An oil cylinder that balances a robot's arm needs a piece to link it with its two gas accumulators. We build 400 a year.

The cylinder's barrel is 76 mm in diameter, of weldable steel, with an oil port on each side at ±y. Your piece is fixed round it for good. The accumulators lie alongside the barrel and point to its rear, with their axes at y = ±98. Each has an M18×1.5 stud 14 mm long, with a captive seal that needs a flat seat. Provide two more M12×1.5 ports with flat seats on one long side, one for a pressure gauge and one for a fill valve.

Oil works at 221 bar, 279 when hot, and a disc bursts at 330. The cylinder swings, and the piece's ends pass close between two castings, so every millimetre beyond the accumulators' axes counts.

Everything hangs on one straight oil way to each side, so a thick plate with drilled holes does the job. It is flame-cut from 40 mm S355, which welds to the barrel, and bored 76.2 mm to slide over it.

A 9 mm way runs in from each end to the barrel's port and is closed by an M12×1.5 taper plug, which seals in its thread. It lies 28 mm from the rear face, so that the M18 threads, cut from that face, end before it and only their drill breaks in. That leaves 7.5 mm of wall in front, and 6 mm at the M12 threads. There, at 330 bar, the thick-wall formula gives 33 × (12² + 6²)/(12² − 6²) = 55 MPa.

The arms are 38 mm wide, which keeps 10 mm beside each M18 thread. They end in full rounds 117 mm from the axis, so no corner meets the castings. Round the barrel the plate widens to a 104 mm circle, 14 mm of metal for the weld. Oil fills the gap between plate and barrel, so the weld must run all round on both faces. The ring then bears 33 × (52² + 38.1²)/(52² − 38.1²) = 110 MPa at 330 bar, under a third of the 345 at which S355 yields. All four side and rear seats are spot-faced for the captive seals.

The part in FreeCAD (millimetres):

```python
"""Manifold."""

import math
import FreeCAD as App
import Part
from FreeCAD import Vector

DRILL_POINT = 140
LEAD_IN = 1
BARREL_D = 76
MANIFOLD_W, MANIFOLD_REACH, MANIFOLD_T = 38, 117, 40  # its ends are round, to clear the castings that they pass
OIL_WAY_Z = 28  # from the manifold's rear face
ACCUMULATOR_Z = 98
CLEAR = 1  # of the drills and taps, over their seats


def point_of(d, angle=DRILL_POINT):
    return d / 2 / math.tan(math.radians(angle / 2))


def spun(profile, seat):
    """A solid of revolution about the seat's z from corners (radius, z)."""
    corners = [Vector(r, 0, z) for r, z in profile]
    solid = Part.Face(Part.makePolygon(corners + corners[:1])).revolve(Vector(0, 0, 0), Vector(0, 0, 1), 360)
    solid.Placement = seat
    return solid


def bored(seat, d, depth):
    r = d / 2
    return spun([(0, 0), (r + LEAD_IN, 0), (r, -LEAD_IN), (r, -depth), (0, -depth)], seat)


def spotted(seat, d, above):
    return spun([(0, above), (d / 2, above), (d / 2, 0), (0, 0)], seat)


def drilled(seat, d, depth):
    r = d / 2
    return spun([(0, CLEAR), (r, CLEAR), (r, -depth), (0, -depth - point_of(d))], seat)


def tapped(seat, d, depth, pitch):
    r = d / 2
    pilot, deep = d - pitch, depth + 2 * pitch
    return spun([(0, CLEAR), (r, CLEAR), (r, -depth), (pilot / 2, -depth),
                 (pilot / 2, -deep), (0, -deep - point_of(pilot))], seat)


def facing(way, across, x=0, y=0, z=0):
    """The placement at a point with its z along way, out of the metal, and its x along across."""
    way, across = Vector(*way), Vector(*across)
    return App.Placement(Vector(x, y, z), App.Rotation(across, way.cross(across), way, "ZXY"))


OIL_PLUG_D = 12
SPOT_FACE = 1.5  # for the seals of the ports, DIN 3852
GAUGE_SEAT = facing((-1, 0, 0), (0, 1, 0), SPOT_FACE - MANIFOLD_W / 2, ACCUMULATOR_Z - 22, OIL_WAY_Z)
FILL_SEAT = facing((-1, 0, 0), (0, 1, 0), SPOT_FACE - MANIFOLD_W / 2, 22 - ACCUMULATOR_Z, OIL_WAY_Z)
MANIFOLD_ENDS = [facing((0, side, 0), (0, 0, -1), 0, side * MANIFOLD_REACH, OIL_WAY_Z) for side in (1, -1)]
ACCUMULATOR_PORTS = [facing((0, 0, -1), (0, side, 0), 0, side * ACCUMULATOR_Z, SPOT_FACE) for side in (-1, 1)]


def manifold_blank():
    body, half, fillet = BARREL_D / 2 + 14, MANIFOLD_W / 2, 12
    end = MANIFOLD_REACH - half

    # The fillets between the round body and the arms
    cx = half + fillet
    cy = math.sqrt((body + fillet) ** 2 - cx ** 2)
    px, py = cx * body / (body + fillet), cy * body / (body + fillet)
    middle = Vector(-1, 0, 0) - Vector(cx, cy, 0) / (body + fillet)
    middle.normalize()
    mx, my = cx + fillet * middle.x, cy + fillet * middle.y

    edges = []
    for s in (1, -1):
        def at(x, y):
            return Vector(s * x, s * y, 0)

        edges += [Part.Arc(at(px, -py), at(body, 0), at(px, py)).toShape(),
                  Part.Arc(at(px, py), at(mx, my), at(half, cy)).toShape(),
                  Part.LineSegment(at(half, cy), at(half, end)).toShape(),
                  Part.Arc(at(half, end), at(0, MANIFOLD_REACH), at(-half, end)).toShape(),
                  Part.LineSegment(at(-half, end), at(-half, cy)).toShape(),
                  Part.Arc(at(-half, cy), at(-mx, my), at(-px, py)).toShape()]
    return Part.Face(Part.Wire(edges))


part = manifold_blank().extrude(Vector(0, 0, MANIFOLD_T))

# Barrel seat, accumulator seats and port seats
part = part.cut([bored(facing((0, 0, -1), (1, 0, 0)), BARREL_D + 0.2, MANIFOLD_T + 0.5),
                 *(spotted(seat, 40, above=2) for seat in ACCUMULATOR_PORTS),
                 *(spotted(seat, 22, above=3) for seat in (GAUGE_SEAT, FILL_SEAT))])

# Accumulator ports, oil ways and ports
part = part.cut([*(tapped(seat, 18, 21, pitch=1.5) for seat in ACCUMULATOR_PORTS),
                 *(drilled(end, 9, MANIFOLD_REACH - BARREL_D / 2 + 1) for end in MANIFOLD_ENDS),
                 *(tapped(seat, OIL_PLUG_D, 13, pitch=1.5) for seat in (*MANIFOLD_ENDS, GAUGE_SEAT, FILL_SEAT))])

result = part
Part.show(result)
```
